First segment of a robot finger, between the palm and the next segment. Datum: the root pin's centre, x along the finger, z toward the grip.

- **Root:** 3 mm pin along z, in a palm pocket 5.6 mm high and 9 mm wide. The finger sways 3° each way. A 2.5 mm rubber pad is glued to your face at x = 8.
- **Next joint:** 3 mm pin, 16 long, along y at x = 22, tight in your part. On it turn a 4.2 mm tongue and, at y = ±3.8, two pulleys 12 mm across and 3 wide. The next segment's body starts 8 mm past this pin and must stop at straight.
- **Tendon:** two strands at y = ±3.8, z = 5.5, 55 N each.
- **Return cord:** 2 mm elastic at z = -5.2, knotted inside your part.

Fingers stand 20 mm apart. 400 a year.

Narrow channels, a fork and a tongue in one small body would take many milling set-ups, so it is powder printed in PA12. The body is 17 mm wide, which leaves 3 mm to the next finger, and 15 mm deep.

The root tongue is 5 mm thick and 8.4 mm wide, with a loose 3.3 mm hole. The tendon's 110 N, 5.5 mm off centre, can bend it with 0.6 N m: about 28 MPa beside the hole. That is the weak spot, and it needs a life test.

The fork's slot is 11 mm, for the tongue and both pulleys. Its pin hole is printed at 2.9 mm and drilled to 2.95 for a press fit. Behind the fork a heel reaches 8 mm past the pin and stops the next segment at straight.

Two slots pass the tendon. A 2.4 mm channel takes the return cord, and a pocket 4.5 mm across hides its knot.

CAD program (CadQuery, mm):

```python
"""Finger knuckle."""

import cadquery as cq

FINGER_WIDTH, FINGER_DEPTH, FORK, EYE = 17, 15, 8, 4.2
FORK_SLOT = (6.5, 11)
ROOT_TONGUE = 5
HEEL = 5
KNUCKLE = 22
FINGER_PIN = 3
PRINT_PLAY = 0.3
PIN_HOLE = 2.9
PULLEYS = {12: 5.5, 10: 4.5, 8: 3.5}
TENDON_Y = 3.8
TENDON_WAY = 2
LIGAMENT_WAY = 2.4
LIGAMENT_Z = -5.2
KNOT_X = 11.6
KNOT = 4.5


def finger_body(length):
    """From the root face to the round end; x runs along the finger and it bends toward +z."""
    edge, low, high = 2, min(PULLEYS.values()), max(PULLEYS.values())
    body = (
        cq.Workplane("XZ")
        .center(length / 2, 0)
        .slot2D(length + FINGER_DEPTH, FINGER_DEPTH)
        .extrude(FINGER_WIDTH / 2, both=True)
        .edges("not |Y")
        .fillet(edge)
        .cut(cq.Workplane("XY").box(2 * FORK, 2 * FINGER_WIDTH, 2 * FINGER_DEPTH))
    )
    heel = (
        cq.Workplane("XY", origin=(length, 0, -FINGER_DEPTH / 2))
        .box(FORK, FINGER_WIDTH, HEEL, centered=(False, True, False))
        .edges("|X")
        .edges("<Z")
        .fillet(edge)
    )
    fork_slot = cq.Workplane("XY", origin=(length - FORK_SLOT[0], 0, 0)).box(
        2 * FORK, FORK_SLOT[1], FINGER_DEPTH, centered=(False, True, True)
    )
    pin_hole = (
        cq.Workplane("XZ")
        .center(length, 0)
        .circle(PIN_HOLE / 2)
        .extrude(FINGER_WIDTH / 2, both=True)
    )
    tendons = (
        cq.Workplane("YZ")
        .pushPoints([(-TENDON_Y, (low + high) / 2), (TENDON_Y, (low + high) / 2)])
        .slot2D(high - low + TENDON_WAY, TENDON_WAY, 90)
        .extrude(length)
    )
    ligament = cq.Workplane("YZ").center(0, LIGAMENT_Z).circle(LIGAMENT_WAY / 2).extrude(length)
    # the ligament's knot lies here, so each joint has its own spring
    knot = (
        cq.Workplane("XY", origin=(KNOT_X, 0, LIGAMENT_Z + KNOT / 2))
        .circle(KNOT / 2)
        .extrude(-FINGER_DEPTH)
    )
    return (
        body.union(heel)
        .cut(fork_slot)
        .cut(pin_hole)
        .cut(tendons)
        .cut(ligament)
        .cut(knot)
    )


body = finger_body(KNUCKLE)
thickness = ROOT_TONGUE

tongue = (
    cq.Workplane("XY")
    .moveTo(0, EYE)
    .threePointArc((-EYE, 0), (0, -EYE))
    .lineTo(FORK + 1, -EYE)
    .lineTo(FORK + 1, EYE)
    .close()
    .moveTo(0, 0)
    .circle((FINGER_PIN + PRINT_PLAY) / 2)
    .extrude(thickness / 2, both=True)
)

result = body.union(tongue)
```
